- Caps each end of a wound stator tooth. Datum: the stack's end face z = 0; x outward from the motor axis along the tooth, y across.
- Tooth: 4.4 mm wide to x = 24, then yoke to 27.5; a 1.5 mm hole at x = 25.4.
- Film 0.25 mm thick lines both flanks and stands 0.8 mm past the stack; its ends turn outward at x = 15.6 and 24.
- Coil: 48 turns of 0.56 mm wire between x = 15.85 and 23.75.
- On one end of each tooth, two 0.8 mm barbed pins at x = 24.95, y = ±1.5, join the coil to a circuit board whose underside is at z = 4.8.
- Neighbouring teeth stand 30° round; the rotor bore ends at x = 14.5.
- Up to 170 V; hot winding; flame-rated.
- 1,440,000 a year.

At 1.44 million a year this is a small two-plate moulding. Glass-filled V0 PBT keeps its shape under a hot, tight coil.

A saddle 1.5 mm high with 0.6 mm corner radii turns the wire without a sharp bend. It is 4.9 mm wide, level with the film on both flanks. Its foot is relieved 0.9 mm high at the sides, so the film laps 0.8 mm underneath and no bare steel shows at the corner.

Two 1.1 mm cheeks hold the coil. The outer one is wider, because the slot opens outward, and narrows toward its top. Behind it a 3.8 mm post grips the pins. Two horns rise past the post to 4.8 mm and carry the board, and the coil's ends leave between them. A tapered 1.4 mm peg finds the hole in the yoke until the winding traps the part. The same moulding fits both ends.

The model, in CadQuery:

```python
"""Insulator. Sits on the end of a tooth and guides the coil between two cheeks."""

import math
import cadquery as cq

YOKE_AT = 24
TOOTH_W = 4.4
PEG_AT = 25.4
PEG_D = 1.4
PEG_L = 1.5
FILM = 0.25
LINER_LAP = 0.8
LAP_PLAY = 0.1
COIL_FROM, COIL_TO = 15.85, YOKE_AT - FILM
SADDLE_W = TOOTH_W + 2 * FILM
SADDLE_H, SADDLE_R, CHEEK_T = 1.5, 0.6, 1.1  # insulator
INNER_CHEEK_W, INNER_CHEEK_H = 7.4, 3.4
OUTER_CHEEK_W, OUTER_CHEEK_TOP, OUTER_CHEEK_H = 11.6, 8.2, 4.8
POST_W, POST_TO, POST_H = 6, 26.2, 3.8
PIN_D = 0.8
PIN_FROM = 0.8
PIN_AT = 24.95
PIN_APART = 3
PIN_GRIP = 0.006  # the pins' barbs do the holding
MOULD_DRAFT = 1
LOW = (True, True, False)


def tan(degrees):
    return math.tan(math.radians(degrees))


saddle = (
    cq.Workplane("XY", origin=(COIL_FROM - CHEEK_T / 2, 0, 0))
    .box(COIL_TO - COIL_FROM + CHEEK_T, SADDLE_W, SADDLE_H, centered=(False, True, False))
    .edges("|X and >Z")
    .fillet(SADDLE_R)
)
inner_cheek = (
    cq.Workplane("XY", origin=(COIL_FROM - CHEEK_T / 2, 0, 0))
    .rect(CHEEK_T, INNER_CHEEK_W)
    .extrude(INNER_CHEEK_H, taper=MOULD_DRAFT / 2)
)
outer_cheek = (
    cq.Workplane("XY", origin=(COIL_TO + CHEEK_T / 2, 0, 0))
    .rect(CHEEK_T, OUTER_CHEEK_W)
    .workplane(offset=OUTER_CHEEK_H)
    .rect(CHEEK_T - 2 * OUTER_CHEEK_H * tan(MOULD_DRAFT / 2), OUTER_CHEEK_TOP)
    .loft(ruled=True)
)
post = (
    cq.Workplane("XY", origin=((COIL_TO + CHEEK_T / 2 + POST_TO) / 2, 0, 0))
    .rect(POST_TO - COIL_TO - CHEEK_T / 2, POST_W)
    .extrude(POST_H, taper=MOULD_DRAFT)
)

# room for the ends of the liners
liners = (
    cq.Workplane("XY", origin=((COIL_FROM - FILM + YOKE_AT) / 2, 0, 0))
    .rarray(1, TOOTH_W + OUTER_CHEEK_W, 1, 2)
    .box(YOKE_AT - COIL_FROM + FILM, OUTER_CHEEK_W, LINER_LAP + LAP_PLAY, centered=LOW)
)
# the coil's ends leave between the two horns that carry the board
gap = cq.Workplane("XY", origin=(PIN_AT, 0, POST_H)).box(POST_W, POST_W, OUTER_CHEEK_H, centered=LOW)
pins = (
    cq.Workplane("XY", origin=(PIN_AT, 0, PIN_FROM))
    .rarray(1, PIN_APART, 1, 2)
    .circle((PIN_D - PIN_GRIP) / 2)
    .extrude(POST_H)
)
peg = cq.Solid.makeCone(
    PEG_D / 2, PEG_D / 2 - 0.08, PEG_L, cq.Vector(PEG_AT, 0, 0), cq.Vector(0, 0, -1)
)

result = (
    saddle.union(inner_cheek)
    .union(outer_cheek)
    .union(post)
    .cut(liners)
    .cut(gap)
    .cut(pins)
    .union(cq.Workplane(obj=peg))
)
```
